Cables run through the middle of a robot joint, inside its fast hollow motor shaft. This part shields them, turns with the joint's output, and carries the output's angle back to a sensor at the rear. Positions are in mm from its rear end.

- 0 to 2: magnetic encoder disc, bore 15, bonded.
- 2.5 to 6.5: ball bearing 15 × 21 × 4, bonded, which centres the rear.
- 6.8 to 91.6: motor shaft, bore 15.5, at up to 3,030 rpm. No contact allowed.
- 92.6 to 95.3: hole of 14.6 in the output cover, which must hold the part firmly and fix its depth.
- Inside: a way of at least 11 for cables, after a slippery lining 0.25 thick.
- Load: bearing drag only.
- Yearly need: 800.

The space is a thin ring between cables and shaft, so a thin metal tube is the obvious form. Drawn 304 tube comes near to size and hardly disturbs the magnetic disc, which plain steel would.

The outside is ground to 14.96 mm from the rear end to the cover. That gives a bonding gap in the disc and the bearing, and leaves 0.27 mm all round inside the shaft. With a 13 mm bore the wall is 0.98 mm, and the lined way is 12.5.

At the front the tube steps down to 14.63 mm, a 0.03 mm press in the cover's hole. The step is only 0.16 mm high, but it stops the tube at the right depth and so sets the disc's distance from the sensor. Both ends are chamfered inside, so the lining goes in without being shaved.

CAD program (CadQuery, mm):

```python
"""Large cable tube. Z is the joint's axis and points to the front; the tube's rear end lies at z = -40.7, its front at 54.6."""

import cadquery as cq

BEARING_FROM = 6
BOND = 0.04
SEAT_WEB = 1.5
SPRING_HEIGHT = 1
COVER_HUB = 8.1
RING_FACE = -3.7

ball = (17, 23, 4)
tube = 15
bore = 13
brake_width = 9
shield = 3.5

floor = -2.5
stack = 14
winding = 3.5
roller = (40, 65, 10)
cup_length = 29

# the levels along the joint's axis that follow from the sizes
bearing_to = BEARING_FROM + roller[2]
cup_from = bearing_to + SEAT_WEB
gear_to = cup_from + cup_length
journal = gear_to + 0.4
shaft_to = journal + ball[2]
spring_to = shaft_to + SPRING_HEIGHT
front = gear_to + COVER_HUB
stack_to = floor - 0.5 - winding
stack_from = stack_to - stack
shield_to = stack_from - winding - 0.5
shield_from = shield_to - shield
brake_from = shield_from - brake_width
rings = brake_from + RING_FACE

# It is ground from end to end. Its front is pressed in the gear cover; its rear takes a bearing and the output's magnet ring.
seat = tube - 0.4 + 0.03

result = (
    cq.Workplane("XY", origin=(0, 0, rings))
    .circle((tube - BOND) / 2)
    .extrude(spring_to - rings)
    .faces(">Z")
    .workplane()
    .circle(seat / 2)
    .extrude(front - spring_to)
    .faces(">Z")
    .workplane()
    .hole(bore)
)
result = result.faces("<Z").edges().chamfer(0.3)
result = result.faces(">Z").edges(cq.selectors.RadiusNthSelector(0)).chamfer(0.3)
result = result.faces(">Z").edges(cq.selectors.RadiusNthSelector(-1)).chamfer(0.2)
```
